A tube that guides solder wire to an iron's tip must be held at a fixed angle to the rod it hangs from. Both are 3 mm across and lie in one plane. The rod leans 6.5° from upright, its lower end toward the iron, and ends 7 mm below a datum point on its axis. The tube leans 42° the same way, and its axis passes through a point 9.2 mm further from the iron and 11.8 mm lower than the datum. The rod's joint is opened by hand at each cleaning with an M3 thumb screw, while the tube's joint stays set with an M4 screw. Tube and fitting weigh about 6 g and are shaken at up to 380 m/s². The yearly quantity is 400.

A pair of swivelling clamps would let the angle drift each time a screw is loosened. With one solid link the 35.5° between rod and tube is fixed by two drilled holes. After a cleaning only the link's height on the rod and its turn about it have to be set again.

I mill it from 6061 flat bar, 8 mm thick, which leaves 2.4 mm beside each 3.1 mm hole. Each end is a boss set square to its own hole, so the drill enters a flat face in a simple jig. An 8 mm wide bar joins them over the 15 mm between the two points, and the inside corners have a radius of 1.8 mm for the cutter.

The bosses are deeper on the side where their screws enter: 5 mm from the hole's axis for the M3 thumb screw and 6.5 mm for the M4. That gives about 3.4 and 5 mm of thread. The thumb screw enters on the side away from the iron, which keeps its head about 28 mm from the iron's hot sleeve. On the iron's side the head would end about 11 mm from the sleeve, which is too near for fingers. The screw sits 10 mm up the rod from the datum, where its 10 mm head clears the bar by about 3 mm, and the rod's boss reaches up 14 mm to hold it. The tube still ends beside the hot tip, so this joint may be opened only with the iron switched off and cold, and the cleaning instructions must say so. The load, about 2 N, decides nothing.

The part in CadQuery (millimetres):

```python
"""Needle link. x points away from the iron and y up; the datum on the rod's axis is ROD_CROSS, at x = 102.1, y = -69.2, z = 0."""

import math
import cadquery as cq


def polar(radius, degrees, centre=(0, 0)):
    return centre[0] + radius * math.cos(math.radians(degrees)), centre[1] + radius * math.sin(math.radians(degrees))


def corners_of(u, v):
    return [(u[0], v[0]), (u[1], v[0]), (u[1], v[1]), (u[0], v[1])]


HOLDER_Z = (-13, 12)
ARM_H = 9
ARM_Z = HOLDER_Z[0] - ARM_H / 2
ROD_D = 3
ROD_LEAN = 6.5
ROD_REACH = 52
LINK_ANGLE = 38
LINK_PITCH = 15
NEEDLE_ANGLE = 42
LINK_W, LINK_T, LINK_FILLET, ROD_BOSS, NEEDLE_BOSS = 8, 8, 1.8, ((-14, 5), (-4, 5)), ((-4.5, 4.5), (-4, 6.5))  # each boss along and across its hole
THUMB_UP = 10  # the thumb screw's height on the rod above the datum: its head clears the bar, on the side away from the iron
ROD_AT = (108, ARM_Z)
ROD_CROSS = polar(ROD_REACH, -90 - ROD_LEAN, ROD_AT)
NEEDLE_CROSS = polar(LINK_PITCH, -90 + LINK_ANGLE, ROD_CROSS)
ROD_SIDE, NEEDLE_SIDE = (cq.Vector(*polar(1, -angle)) for angle in (ROD_LEAN, NEEDLE_ANGLE))  # across each hole, in the link's own x and y
ROD_DOWN, NEEDLE_DOWN = (cq.Vector(*polar(1, -90 - angle)) for angle in (ROD_LEAN, NEEDLE_ANGLE))
ROD_POINT, NEEDLE_POINT = cq.Vector(*ROD_CROSS), cq.Vector(*NEEDLE_CROSS)
LINK_HOLES = [  # start, way, diameter, depth
    (ROD_POINT + ROD_DOWN * ROD_BOSS[0][0], ROD_DOWN, ROD_D + 0.1, 22),
    (NEEDLE_POINT + NEEDLE_DOWN * NEEDLE_BOSS[0][0], NEEDLE_DOWN, ROD_D + 0.1, 10),
    (ROD_POINT - ROD_DOWN * THUMB_UP + ROD_SIDE * ROD_BOSS[1][1], ROD_SIDE * -1, 3, ROD_BOSS[1][1]),
    (NEEDLE_POINT + NEEDLE_SIDE * NEEDLE_BOSS[1][1], NEEDLE_SIDE * -1, 4, NEEDLE_BOSS[1][1]),
]


def block(centre, angle, along, over):
    plane = cq.Plane(origin=(*centre, -LINK_T / 2), xDir=(*polar(1, angle), 0), normal=(0, 0, 1))
    return cq.Workplane(plane).polyline(corners_of(along, over)).close().extrude(LINK_T)


def sink(point, way, d, depth):
    return cq.Workplane(cq.Plane(origin=point, xDir=(0, 0, 1), normal=way)).circle(d / 2).extrude(depth)


blank = (
    block(ROD_CROSS, LINK_ANGLE - 90, (0, LINK_PITCH), (-LINK_W / 2, LINK_W / 2))
    .union(block(ROD_CROSS, -90 - ROD_LEAN, *ROD_BOSS))
    .union(block(NEEDLE_CROSS, -90 - NEEDLE_ANGLE, *NEEDLE_BOSS))
)

# offsetting out and back in rounds the inner corners only
outline = blank.faces(">Z").wires().val()
outline = outline.offset2D(LINK_FILLET, "arc")[0].offset2D(-LINK_FILLET, "arc")[0]

link = cq.Workplane("XY").add(outline).toPending().extrude(-LINK_T)
for hole in LINK_HOLES:
    link = link.cut(sink(*hole))

result = link
```
